A weight storage rack stands on two side rails; this is one of them. Datum: the rail's centre, y along it, z up, x outward.

- Inner side, x = -20: the end plate of a cross member, 40 high, with M10 bolts at y = ±36, z = 0.
- Outer side, x = 20: a shelf's leg, with M10 bolts at y = ±36 and ±140, z = 0. The shelf's deck is at z = 20 and the rail's top continues it.
- Rubber feet cover the ends from y = ±188. Their noses lean back 24° from the vertical; the outer face passes y = ±247 at z = -25. The rail should support the foot as far out as it can, with at least 2.5 mm of rubber in front.
- Load: 1.47 kN at the middle and 295 N from the shelf, carried by feet centred at y = ±218. No yielding at 1.5 times.
- Mass at most 1.3 kg. 40,000 a year, for damp rooms.

The faces at x = ±20 and the deck height call for a 40 mm square tube. Taking all the load at the middle, bending is 882 N x 218 mm = 192 N m. A 2 mm wall has about 3,600 mm³, so the stress is 53 MPa, or 80 at 1.5 times. Plain S235 is enough. A 3 mm wall would weigh 1.6 kg.

The ends are sawn at 24°, parallel to the feet's noses. The tube is 466 long on its axis and 484 along the bottom, so steel reaches 242 from the middle, under the nose. A square cut that kept its top edge behind the same nose would end much earlier at the bottom.

Four 10.5 holes go through both side walls at mid-height, where bending stress is lowest. One drill in a jig makes each pair, and the two inner bolts hold both the shelf and the cross member. Powder coat protects the steel.

CAD program (FreeCAD, mm):

```python
"""Base tube."""

import math

import FreeCAD as App
import Part
from FreeCAD import Vector

TUBE = 40
WALL = 2
TUBE_R = 2  # stock tube has round corners, and rounder ones with a thicker wall
HOLE = 10.5  # ISO 273 fine: the shanks stop the rack leaning once a joint slips
END_PITCH = 72  # the washers on the end plate lie 6 from the cross member's tube, clear of its fillet welds
BASE_L = 466  # along the axis; the ends are mitred, so that steel runs on under the caps' noses
OUTER_PITCH = 280
INNER_BOLTS = (-END_PITCH / 2, END_PITCH / 2)
OUTER_BOLTS = (-OUTER_PITCH / 2, OUTER_PITCH / 2)
BASE_HOLES = sorted(INNER_BOLTS + OUTER_BOLTS)
NOSE_LEAN = 24


def square_tube(length, wall=WALL):
    """A length of tube, centred on the XZ plane and square to it."""
    inner = TUBE - 2 * wall
    bore = Part.makeBox(inner, 2 * length, inner, Vector(-inner / 2, -length, -inner / 2))
    outer = Part.makeBox(TUBE, length, TUBE, Vector(-TUBE / 2, -length / 2, -TUBE / 2))
    corners = [e for e in outer.Edges if abs(e.tangentAt(e.FirstParameter).y) > 0.5]
    return outer.makeFillet(TUBE_R, corners).cut(bore)


# side view of the mitred length, taller than the tube; both ends lean as the nose of a foot cap does
run = TUBE * math.tan(math.radians(NOSE_LEAN))
side = Part.makePolygon(
    [
        Vector(-TUBE, -BASE_L / 2 - run, -TUBE),
        Vector(-TUBE, BASE_L / 2 + run, -TUBE),
        Vector(-TUBE, BASE_L / 2 - run, TUBE),
        Vector(-TUBE, -BASE_L / 2 + run, TUBE),
        Vector(-TUBE, -BASE_L / 2 - run, -TUBE),
    ]
)
mitred = Part.Face(side).extrude(Vector(2 * TUBE, 0, 0))

holes = [
    Part.makeCylinder(HOLE / 2, 2 * TUBE, Vector(-TUBE, y, 0), Vector(1, 0, 0))
    for y in BASE_HOLES
]

result = square_tube(BASE_L + TUBE).common(mitred).cut(holes)
Part.show(result)
```
